Please design the axle that carries a drive wheel in each foot of a toy robot. A toy has two, so we need 200,000 a year.

Positions run along the axle from the inside of the gear case's lid, positive into the case.
- Wheel hub: from −12.6 to −1.8.
- Bearings: plain bores in the acetal walls, from −1.6 to 0 and from 18.8 to 20.4.
- Last gear: from 11 to 18.6.

The holes will be bored to suit your diameter, but the gear's hub is 6 mm across and needs at least 1.5 mm of wall. Wheel and gear are plastic and are pressed on from opposite ends. They must turn with the axle under 0.12 N m.

When a child leans on the head, each wheel carries 30 N at its middle, 7.2 mm outside the datum. The foot's shell leaves about 10 mm beyond the outer bearing. Use is indoors and dry, but hands and floors can be damp.

The wheel overhangs its bearing, and that sets the diameter. From the middle of the lid's bore to the middle of the wheel is 6.4 mm, so 30 N bend the axle with 192 N mm. At 2.5 mm across the stress is 125 MPa, and the drive's 0.12 N m add 39 MPa of shear. Plain C10C steel takes both. The gear's hub keeps 1.7 mm of wall outside the knurl.

But for two knurls, one diameter runs the whole length, so bearings and press fits need no steps. The axle reaches from −12.8 to 21, 33.8 mm in all. It passes the wheel's hub by 0.2 mm and the far bearing by 0.6. Less the tapers, the bearing is carried over its full width, and the wheel's hub over all but its last 0.1 mm.

A smooth axle doesn't surely hold 0.12 N m. The gear has the shorter grip: a 2.46 mm bore presses on the axle with about 24 MPa when new, which at a friction of 0.2 holds 0.34 N m. Acetal relaxes to about half of that in time, and a bore 0.02 mm too wide halves it again, to about 0.09 N m. So the axle has a straight knurl, rolled up to 2.6 mm across, from −11 to −3 under the wheel and from 12 to 18 under the gear. In that wide bore its 30 ridges stand 0.06 mm into the wall. Even if the hub stretches and they bite only half as deep, they carry 0.12 N m at about 17 MPa, and acetal bears 60. Bearing bores of 2.7 mm let the knurl pass. Its grooves leave 2.4 mm of steel, but at −3 the bending is down to 126 N mm, which makes 93 MPa.

Both ends taper to 1.9 mm over 0.3 mm, so that wheel and gear start straight when they are pressed on. At this number the axle is cut from wire and its ends are formed in one blow in a heading machine. Flat dies then roll both knurls in one pass. Nickel plating keeps off rust.

The model, in FreeCAD:

```python
"""Axle."""

import math

import FreeCAD as App
import Part
from FreeCAD import Vector

AXLE_D = 2.5
AXLE_PROFILE = [(1.9, -12.8), (AXLE_D, -12.5), (AXLE_D, 20.7), (1.9, 21)]  # diameter, level
KNURL_D, RIDGES = 2.6, 30
KNURLS = [(-11, -3), (12, 18)]  # under wheel and gear: from level to level


def turned(*steps):
    """A round body about the Z axis: (diameter, level) from one end to the other."""
    points = [Vector(0, 0, steps[0][1]), *(Vector(d / 2, 0, level) for d, level in steps), Vector(0, 0, steps[-1][1])]
    profile = Part.makePolygon(points + points[:1])
    return Part.Face(profile).revolve(Vector(0, 0, 0), Vector(0, 0, 1), 360)


def knurl(start, end):
    """A length of axle with straight ridges; rolling sinks the grooves as far as it raises the ridges."""
    radii = (KNURL_D / 2, AXLE_D - KNURL_D / 2)
    corners = []
    for k in range(2 * RIDGES):
        angle = math.radians(180 * k / RIDGES)
        corners.append(Vector(radii[k % 2] * math.cos(angle), radii[k % 2] * math.sin(angle), start))
    return Part.Face(Part.makePolygon(corners + corners[:1])).extrude(Vector(0, 0, end - start))


axle = turned(*AXLE_PROFILE)
axle = axle.cut([turned((KNURL_D, start), (KNURL_D, end)) for start, end in KNURLS])
axle = axle.fuse([knurl(start, end) for start, end in KNURLS])  # in place of the smooth lengths

result = axle.removeSplitter()
Part.show(result)
```
